This closes one long side of a rover's box body and has to come off for work inside.

Datum: middle of the lower edge, level with the floor's underside.

- Frame: its outer face is 656 mm long. The lid's underside is 205 mm up.
- Threads in the frame, M4: at ±100 and ±250 mm, 11.5 and 197.5 mm up; at ±320.5 mm, 45 and 165 mm up. The upper bar hangs on this piece alone until the lid is on.
- Cable grommet: for a 40 mm hole in a 2 mm panel, flange 48 mm, on the middle line. The lower bar behind reaches 19 mm up.
- Pivot flange: 86 mm across, centred 38 mm below the datum, directly against the outside.
- Load: a person leaning on the lid, 300 N.
- Enclosure IP40, indoors.

Yearly need: four.

A flat sheet is enough, since the frame behind gives the stiffness. The grommet asks for a 2 mm panel, so I use 2 mm 5052-H32, cut by laser to 656 x 205 mm, with no bends and no tool.

Twelve 4.5 mm holes take M4 screws. Eight follow the upper and lower bars and four the posts, so the lean on the lid passes from the upper bar into the frame at several points.

The 40 mm cable hole sits 44 mm up. The grommet's flange then ends 20 mm up, 1 mm above the lower bar.

The pivot's flange rises 5 mm past the lower edge and would touch the sheet's outer face. An 88 mm round notch clears it by 1 mm, so the sheet can't hold the flange off its seat. The floor's edge and the lower bar close the notch from behind.

CAD program (build123d, mm):

```python
"""Side wall.

The origin is the middle of the sheet's inner face, 102.5 above the brief's datum: x runs along the wall, y up and z outward.
Constants that end in _Z or _ZS are heights over the ground, which lies 335 below that datum.
"""

from build123d import *

PITCH = {2.5: 0.45, 3: 0.5, 4: 0.7, 5: 0.8, 6: 1, 8: 1.25, 10: 1.5}
CLEAR = {2.5: 2.9, 3: 3.4, 4: 4.5, 5: 5.5, 6: 6.6, 8: 9}


def both(*values):
    return [side * v for v in values for side in (-1, 1)]


PIVOT_Z = 297
BODY_L = 660
BODY_Z = 335
WALL_H = 205
SKIN = 2
FLOOR_T = 4
FLOOR_Z, LID_Z = BODY_Z + FLOOR_T, BODY_Z + WALL_H
INNER_L = BODY_L - 2 * SKIN
BAR = 15  # square bar of the frame
POST_Y = (INNER_L - BAR) / 2
RAIL_ZS = FLOOR_Z + BAR / 2, LID_Z - BAR / 2
SIDE_SCREW_YS, SIDE_SCREW_ZS = both(100, 250), (380, 500)
SIDE_SCREWS = [(y, z) for y in SIDE_SCREW_YS for z in RAIL_ZS] + [(y, z) for y in both(POST_Y) for z in SIDE_SCREW_ZS]
PORT_D = 40
PORT_Z = 379
PIVOT_FLANGE_D = 86
WALL_NOTCH_D = PIVOT_FLANGE_D + 2  # the side wall's lower edge clears the housing's flange


def core_depth(holes):
    """How deep a blind tapped hole is drilled."""
    return holes.depth + 2.5 * (holes.pitch or PITCH[holes.d])


def drills(table):
    """The solids that a table of holes takes out."""
    tools = []
    for holes in table:
        steps = [(holes.d, holes.depth), *([holes.sink] if holes.sink else [])]
        if holes.kind == "tap" and holes.blind:
            steps.append((holes.d - (holes.pitch or PITCH[holes.d]), core_depth(holes)))
        tools += [Solid.make_cylinder(d / 2, depth, Plane(p, z_dir=holes.way)) for p in holes.points for d, depth in steps]
    return tools


def panel(size, t, corner, *holes, table=()):
    """A flat sheet on z = 0; holes: (diameter, points)."""
    with BuildPart() as part:
        with BuildSketch():
            RectangleRounded(*size, corner)
            for d, points in holes:
                with Locations(*points):
                    Circle(d / 2, mode=Mode.SUBTRACT)
        extrude(amount=t)
        if table:
            add(drills(table), mode=Mode.SUBTRACT)
    return part.part


def on_wall(points, mirrored=1):
    return [(mirrored * u, z - BODY_Z - WALL_H / 2) for u, z in points]


result = panel((INNER_L, WALL_H), SKIN, 1, (CLEAR[4], on_wall(SIDE_SCREWS)), (PORT_D, on_wall([(0, PORT_Z)])), (WALL_NOTCH_D, on_wall([(0, PIVOT_Z)])))
```
